Once the coils are in a small motor's stator, something must close each slot's mouth. It has to keep the wires out of the air gap and insulate them from the steel beside the mouth. The rotor turns at 2,650 rpm, with its surface 19.75 mm from the axis.

Distances are from the motor's axis. The slot's flat top is at 21.2 mm, with a 2.2 mm wide mouth in its middle. A 0.2 mm film already lines the slot's bottom and sides, but ends just short of the top. Between the lined sides the slot is 6.4 mm wide at the top. The sides spread by 15° each and stay straight for 3.4 mm of depth.

The stack is 40 mm long, and the wires run straight for another 2.5 mm at each end. The part slides in lengthwise and is varnished in place.

Each phase sees 230 V. There are twelve slots a motor and 5,000 motors a year, so 60,000 pieces.

The weak spots are the two top corners, where the slot's lining stops short of the steel. A flat strip would meet the lining there with almost no overlap. I therefore fold the film into a U whose legs run down inside the lining, with 2.5 mm of straight overlap on each side.

The material is polyester film, 0.25 mm thick, cut by a steel-rule die and bent hot to a 0.3 mm inside radius. The section is about 11.7 mm long when flat, so it costs only 2.9 mm² of wire room.

Its back is flat for 5.6 mm between the bends and bears on the steel for about 1.7 mm on each side of the 2.2 mm mouth, so the wires cannot push it through. It lies 21.2 mm from the axis, 1.45 mm clear of the rotor.

At 45 mm long it stands out 2.5 mm from both ends of the stack and covers the wires for their whole straight run.

The model, in FreeCAD:

```python
"""Slot wedge."""

import math
import FreeCAD as App
import Part
from FreeCAD import Vector

STACK_L = 40
SLOTS = 12
SLOT_TOP = 21.2
SLOT_AT = 25.8
SLOT_R = 4.5
LINER_T = 0.2
CUFF = 2.5
WEDGE_T = 0.25
WEDGE_BEND = 0.3
WEDGE_LAP = 2.5


def polar(r, angle, about):
    return about + Vector(r * math.cos(math.radians(angle)), r * math.sin(math.radians(angle)), 0)


def wedge_section():
    """A U that closes the liner and laps both its legs."""
    lean, radius = 180 / SLOTS, SLOT_R - LINER_T
    bend_r = WEDGE_BEND + WEDGE_T
    # both faces of the wedge bend about the same centre
    x = SLOT_TOP + bend_r
    y = (radius - bend_r - (SLOT_AT - x) * math.sin(math.radians(lean))) / math.cos(math.radians(lean))
    centre = Vector(x, y, -CUFF)

    edges, tips = [], []
    for r in (bend_r, WEDGE_BEND):
        bend = polar(r, 90 + lean, centre)
        middle = polar(r, 135 + lean / 2, centre)
        back = polar(r, 180, centre)
        tip = polar(WEDGE_LAP, lean, bend)
        low_tip, low_bend, low_middle, low_back = (Vector(p.x, -p.y, p.z) for p in (tip, bend, middle, back))
        edges += [
            Part.LineSegment(tip, bend).toShape(),
            Part.Arc(bend, middle, back).toShape(),
            Part.LineSegment(back, low_back).toShape(),
            Part.Arc(low_back, low_middle, low_bend).toShape(),
            Part.LineSegment(low_bend, low_tip).toShape(),
        ]
        tips.append((tip, low_tip))

    # square ends of the legs
    for outer, inner in zip(*tips):
        edges.append(Part.LineSegment(outer, inner).toShape())
    return Part.Face(Part.Wire(Part.sortEdges(edges)[0]))


result = wedge_section().extrude(Vector(0, 0, STACK_L + 2 * CUFF))
Part.show(result)
```
